Fourteen magnets spin round a small motor's stator. They need a ring that holds them against centrifugal force and closes their magnetic circuit.

Depths are below the rotor crown's rim, where the ring seats:

- Crown, of aluminium 7075-T6: spigot of 20.84 mm diameter and 0.82 mm wall reaching 3 mm down, the last 1 mm as fourteen teeth between the magnets; rim 23 mm outside.
- Magnets: outer radius 10.38 mm, 1.2 mm thick, 0.14 g each, glued in between 2.0 and 6.5 mm.
- Stationary lead sleeve: its top is at 8.1 mm. Don't touch it.
- Balancing putty, 0.7 mm high, needs a place inside the ring under the magnets.

Top speed is 51,800 rpm, in damp air and dust. 4,000 are needed a year.

Low-carbon steel carries flux well and costs little, so the ring is S235, turned from tube and plated against rust.

The bore is 20.8 mm. That leaves 0.02 mm for glue behind each magnet and a 0.04 mm press on the spigot. With the outside flush with the 23 mm rim, the wall is 1.1 mm. Its flux density is estimated at about 1.5 T, still to be tested, and below the steel's saturation near 2 T.

At top speed the ring's own mass causes 7,850 × 0.011² × 5,425² = 28 MPa, and the magnets add about 11 MPa. The press adds roughly 90 MPa. Together they stay well under 235 MPa.

A height of 7.3 mm leaves a lip of 0.8 mm under the magnets for the putty, and 0.8 mm of air above the lead sleeve. Small chamfers at the top of the bore and the bottom outside edge ease assembly.

CAD program (build123d, mm):

```python
"""Flux ring. z runs up from its lower end; the crown's rim seats on its top, at z = 7.3."""

from build123d import *

BELL_D = 23
RING_H = 7.3
RING_BORE = 20.8
LEAD_IN = 0.2


def outline(corners):
    """A flat shape through corners (x, y, radius)."""
    points = [(x, y) for x, y, _ in corners]
    if sum(a[0] * b[1] - a[1] * b[0] for a, b in zip(points, points[1:] + points[:1])) < 0:
        points.reverse()
    with BuildSketch() as shape:
        Polygon(*points, align=None)
        for x, y, radius in corners:
            if radius:
                fillet(shape.vertices().sort_by_distance((x, y, 0))[0], radius)
    return shape.sketch


def revolved(profile):
    """The half section (radius, z) of a round piece."""
    with BuildSketch(Plane.XZ) as section:
        add(outline([(r, z, 0) for r, z in profile]))
    return section.sketch


bore, outer = RING_BORE / 2, BELL_D / 2
with BuildPart() as ring:
    revolve(revolved([(bore, 0), (outer - LEAD_IN, 0), (outer, LEAD_IN), (outer, RING_H), (bore + LEAD_IN, RING_H), (bore, RING_H - LEAD_IN)]), Axis.Z)

result = ring.part
```
